In each corner of a bench instrument's case, one part ties an end plate to both halves of a plastic shell. The halves meet at mid-height. Measure from the inner corner line between plate and side wall, at seam height.

1. The plate has two M3 studs, 12 mm from the side wall, 24 mm above and below the seam. They stand 6 mm proud.
2. Each shell half has one M4 screw, 12 mm from the plate, 10 mm above or below the seam. It enters from outside, reaches 5 mm past the wall's inner face and must find a thread, since nobody can hold a nut once the case is closed.
3. Up to 50 N acts on the studs, square to the plate.
4. A switch body starts 22 mm from the side wall along the plate.
5. The shell is opened for service, so the threads must last.
6. 1,600 a year, the same part in all four corners.

An angle answers this: one leg on the plate, the other along the wall, tall enough to pass the seam. I cut it from 1.5 mm galvanised steel and bend it once. Steel sheet also holds pressed-in M4 nuts, which give the lasting threads; their holes are 5.4 mm.

Both legs are 20 mm, which leaves 2 mm to the switch. The height of 64 mm puts 8 mm of metal beyond each stud centre. Stud holes are 3.4 mm, for some play.

The load bends the wall leg where the two nut holes weaken it: 50 × 12 / ((64 - 10.8) × 1.5² / 6) = 30 MPa, or 60 MPa if one stud takes it all and only half the height works. Both are low for mild steel.

The bend has a 1.5 mm inner radius, and the nearest hole edge is 6.3 mm from it, so the holes stay round. The hole pattern is symmetrical about the seam, so one part fits every corner.

The model, in CadQuery:

```python
"""Bracket. An angle with its heel on the y axis: one leg lies on the plate, the other along the shells."""

import cadquery as cq

CASE_SCREW_Z = (-10, 10)
M3_CLEAR = 3.4
BRACKET_T, BRACKET_LEG, BRACKET_H, BRACKET_HOLE_AT, BRACKET_STUD_Y = 1.5, 20, 64, 12, (-24, 24)
CLINCH_HOLE = 5.4

bracket = (
    cq.Workplane("XZ")
    .polyline([
        (0, 0),
        (BRACKET_LEG, 0),
        (BRACKET_LEG, BRACKET_T),
        (BRACKET_T, BRACKET_T),
        (BRACKET_T, BRACKET_LEG),
        (0, BRACKET_LEG),
    ])
    .close()
    .extrude(BRACKET_H / 2, both=True)
)
bracket = (
    bracket.edges("|Y")
    .edges(cq.selectors.NearestToPointSelector((BRACKET_T, 0, BRACKET_T)))
    .fillet(BRACKET_T)
)
bracket = (
    bracket.edges("|Y")
    .edges(cq.selectors.NearestToPointSelector((0, 0, 0)))
    .fillet(2 * BRACKET_T)
)
bracket = (
    bracket.copyWorkplane(cq.Workplane("XY", origin=(0, 0, BRACKET_T)))
    .pushPoints([(BRACKET_HOLE_AT, y) for y in BRACKET_STUD_Y])
    .hole(M3_CLEAR)
)
bracket = (
    bracket.copyWorkplane(cq.Workplane("YZ", origin=(BRACKET_T, 0, 0)))
    .pushPoints([(y, BRACKET_HOLE_AT) for y in CASE_SCREW_Z])
    .hole(CLINCH_HOLE)
)

result = bracket
```
